A safe's boltwork passes its motion through pins that run in greased slots. The same pin should serve three places per safe, 6,000 a year.

Each pin sits in an 8 mm hole in a mild steel plate, and projects into a 10.3 mm slot in a neighbouring 4 mm plate. Two of the carrying plates are 4 thick, with 0.2 of air before the slotted plate. The third is a crank, 6 thick, with 0.8 of air. On the far side the pin may not stand out of its plate.

Forcing the handle puts up to 2.1 kN on the crank's pin. It must never work loose, as nobody can reach it once the door is closed up.

Three places with one pin means designing for the hardest of each: the crank's wider gap for the head, and the 4 mm plate for the spigot.

The head is 10 in diameter and 4.5 long. It has 0.3 play in the slot, and at the thin plates it passes right through it. At the crank it still fills 3.7 of the slot's 4 mm. The spigot is 7.8 for the 8 mm hole and 4 long, so it ends flush in the thin plates. In the crank it leaves a 2 mm pocket, which the weld fills.

At 2.1 kN the load acts about 2.7 from the crank's face. The spigot bends at 5.6 N m / 47 mm³ = 120 MPa, within S235.

I turn it from S235 bar because it is plug welded from behind, which can't work loose. A chamfer on the spigot helps it into the hole and gives the weld a root. Pin and plate are zinc plated together.

The model, in CadQuery:

```python
"""Drive pin."""

import cadquery as cq

PLATE_T = 4
DRIVE_D, DRIVE_L, SPIGOT_D = 10, 4.5, 8

result = (
    cq.Workplane("XY")
    .circle(DRIVE_D / 2)
    .extrude(-DRIVE_L)
    .union(
        cq.Workplane("XY")
        .circle(SPIGOT_D / 2 - 0.1)
        .extrude(PLATE_T)
        .faces(">Z")
        .chamfer(0.5)
    )
)
```
